- Job: cushion the lower edges of 25 glass slides that stand side by side across a rigid plastic box.
- It lies on the box's floor, which is flat over 129 mm of length and 70 mm of width between two rows of ribs.
- A strip at least 5 mm wide stays bare along the left-hand ribs, for place numbers.
- From the floor to the lowest point of the card above the slides is 27.4 mm, and the tallest slide is 26 mm.
- The slides are 75 to 76.2 mm long, centred on the floor, and weigh at most 1.5 N together.
- It must stay down when the box is turned over, and go in by hand with no curing time.
- Kept dry, at 5 to 40 °C. 100,000 a year.

Only 1.4 mm is left between the tallest slide and the card, so the liner is 1 mm thick with its adhesive and leaves 0.4 mm free. Cork sheet gives under a glass edge and comes with adhesive on its back, so a worker peels it and presses it down.

A steel-rule die cuts the plain rectangle in one stroke; its corners have a 0.5 mm radius. The length of 128.5 mm leaves about 0.25 mm at each end of the flat floor. The width of 64 mm, set 0.6 mm from the right-hand ribs, leaves 5.4 mm bare on the left. Each slide overhangs the liner at both ends, but its middle is well inside, so it stands level.

CAD program (build123d, mm):

```python
"""Cork liner."""

from build123d import *

CORK_L = 128.5
CORK_W = 64
CUT_R = 0.5
CORK_T = 1

with BuildPart() as liner:
    with BuildSketch():
        RectangleRounded(CORK_W, CORK_L, CUT_R)
    extrude(amount=CORK_T)

result = liner.part
```
